- Turns 4.5 mm balls through 180° at the end of a linear axis's carriage, from the loaded row to the return bore.
- Datum: on the carriage's end face, midway between row and bore, which are 12 mm apart. The bore is that of a tube, 5 wide.
- Two M3 threads, 1.5 toward the bore and 7 above and below, each with a round seat 5.5 wide and 1.7 deep.
- The fixed base's wall stands 6.6 away on the row's side, with the ball track in it. From 6.5 above the datum it leans in over the cap at 45°.
- A half-round inner guide, radius 3.5 and 7.5 long, sits inside.
- A 0.8 wire runs out of the row 8.75 from the datum and bends round the turn for 150° at 8.9 radius.
- A 1.5 mm rubber wiper and its plate go on the front under the same screws; the rubber should be squeezed by a fifth.
- Room: 12 above and below.
- Balls at 2 m/s, grease. 2,400 a year.

A curved ball way inside a small block can't be milled sensibly, and at 2,400 a year a mould is worthwhile. Acetal slides well on steel. The load is light: a 0.37 g ball at 2 m/s on a 6 mm radius presses with 0.25 N.

The way is about 5 mm across; this cap forms its outer wall and sides, and the guide its inner wall. A groove 1 mm wide in its outer wall takes the wire.

In line with the row, a rounded scoop reaches into the base's track, its radius 0.3 mm smaller than a ball's, and backs the wire there. The mould parts at the scoop's underside, 5.5 mm from the carriage, with 1° of draft both ways.

Two spigots of 5.45 mm locate the cap in the carriage's seats, so way, track and bore line up before the screws are tight. On the front, collars 1.2 mm high stop the plate and leave the 1.5 mm rubber squeezed by a fifth.

CAD program (CadQuery, mm):

```python
"""Return cap. The origin is the datum: Z points out of the carriage's end face, X toward the loaded row, and above and below lie along Y."""

import cadquery as cq

CLEARANCE = {2.5: 2.9, 3: 3.4, 4: 4.5, 5: 5.5, 6: 6.6}
BALL_D = 4.5
TURN_R = 6
TUBE_BORE = 5
RETURN_L, RETURN_H, RETURN_BACK, RETURN_SIDE = 10.5, 10.4, 10.6, 5.9
RETURN_SCREW_Y, RETURN_SCREW_Z, RETURN_BOSS = -1.5, 7, 7
SPIGOT_SEAT, SPIGOT_PLAY, SPIGOT_H, SPIGOT_LEAD = 5.5, 0.05, 1.5, 0.3  # two spigots set each return cap in line with track and tube
COLLAR_D, COLLAR_H = 6.6, 1.2  # the wiper plate seats on these, and squeezes the wiper by a fifth
SCOOP_X, SCOOP_PLAY = 5.5, 0.3
WIRE_D = 0.8
WIRE_PLAY = 0.1
WIRE_SINK = 0.15
WIRE_ROOM = 0.05
WIRE_R = TURN_R + BALL_D / 2 + WIRE_PLAY + WIRE_D / 2 + WIRE_SINK
GUIDE_R, GUIDE_L = TURN_R - TUBE_BORE / 2, 7.5
GATE_ROOM_W, GATE_ROOM_H, GATE_ROOM_DEPTH = 2.6, 2, 0.55
WIPER_BACK = 6.5
DRAFT = 1
SIDES = (-1, 1)

RETURN_SCREWS = [(RETURN_SCREW_Y, v * RETURN_SCREW_Z) for v in SIDES]


def ball_way():
    """The room in a return cap: half a rounded disc for the balls, a groove for the retaining wire, and the seat of the turn guide."""
    r = TUBE_BORE / 2
    rim = r + 0.05
    disc = (
        cq.Workplane("XY")
        .moveTo(0, -rim)
        .lineTo(TURN_R, -rim)
        .threePointArc((TURN_R + rim, 0), (TURN_R, rim))
        .lineTo(0, rim)
        .close()
        .revolve(360, (0, 0, 0), (0, 1, 0))
    )
    way = disc.intersect(cq.Workplane("XY").rect(4 * TURN_R, 2 * r).extrude(2 * TURN_R, taper=DRAFT))
    groove_r = WIRE_R + WIRE_D / 2 + WIRE_ROOM
    groove = (
        cq.Workplane("XZ")
        .moveTo(-WIRE_SINK - groove_r, 0)
        .threePointArc((-WIRE_SINK, groove_r), (-WIRE_SINK + groove_r, 0))
        .close()
        .extrude(WIRE_D / 2 + 2 * WIRE_ROOM, both=True)
    )
    # room for the guide's gate mark, either way round
    gate_room = (
        cq.Workplane("XY")
        .rect(GATE_ROOM_W, GUIDE_L + 2 * GATE_ROOM_DEPTH)
        .extrude(GATE_ROOM_H, taper=DRAFT)
    )
    return way.union(groove).union(turn_guide(0.05)).union(gate_room)


def turn_guide(play):
    sides = cq.Workplane("XY").rect(2 * TURN_R, GUIDE_L + 2 * play).extrude(TURN_R, taper=DRAFT)
    return cq.Workplane("XZ").circle(GUIDE_R + play).extrude(GUIDE_L, both=True).intersect(sides)


def screw_cones(z, r1, r2, height):
    cone = cq.Solid.makeCone(r1, r2, height)
    return (
        cq.Workplane("XY", origin=(0, 0, z))
        .pushPoints(RETURN_SCREWS)
        .eachpoint(lambda loc: cone.moved(loc), True)
    )


def return_cap_pins():
    """The drafted screw holes."""
    return screw_cones(
        -SPIGOT_H, CLEARANCE[3] / 2 + 0.1, CLEARANCE[3] / 2 - 0.05, SPIGOT_H + RETURN_L + COLLAR_H
    )


parting, scoop, spigot = (0, 0, SCOOP_X), BALL_D / 2 - SCOOP_PLAY, (SPIGOT_SEAT - SPIGOT_PLAY) / 2


def half(depth):
    """The body and its screw bosses, drafted away from the parting plane."""
    outline = (
        cq.Sketch()
        .push([((RETURN_SIDE - RETURN_BACK) / 2, 0)])
        .rect(RETURN_SIDE + RETURN_BACK, RETURN_H)
        .reset()
        .vertices()
        .fillet(1)
    )
    bosses = (
        cq.Workplane("XY", origin=parting)
        .center(RETURN_SCREW_Y, 0)
        .slot2D(2 * RETURN_SCREW_Z + RETURN_BOSS, RETURN_BOSS, 90)
        .extrude(depth, taper=DRAFT)
    )
    return cq.Workplane("XY", origin=parting).placeSketch(outline).extrude(depth, taper=DRAFT).union(bosses)


cap = half(RETURN_L - SCOOP_X).union(half(SCOOP_X).mirror("XY", parting))

# reaches into the base's track, and backs the wire there
cap = cap.union(
    cq.Workplane("XY", origin=parting)
    .center(TURN_R, 0)
    .circle(scoop)
    .extrude(RETURN_L - SCOOP_X, taper=DRAFT)
)

spigots = (
    cq.Workplane("XY")
    .pushPoints(RETURN_SCREWS)
    .circle(spigot)
    .extrude(-SPIGOT_H)
    .faces("<Z")
    .edges()
    .chamfer(SPIGOT_LEAD)
)
collars = screw_cones(RETURN_L, COLLAR_D / 2, COLLAR_D / 2 - 0.05, COLLAR_H)
cap = cap.union(spigots).union(collars)

bevel = [(-WIPER_BACK, RETURN_L), (-RETURN_BACK, RETURN_L), (-RETURN_BACK, SCOOP_X + 1)]
cap = (
    cap.cut(ball_way())
    .cut(cq.Workplane("XZ").polyline(bevel).close().extrude(RETURN_H, both=True))
    .cut(return_cap_pins())
)

result = cap
```
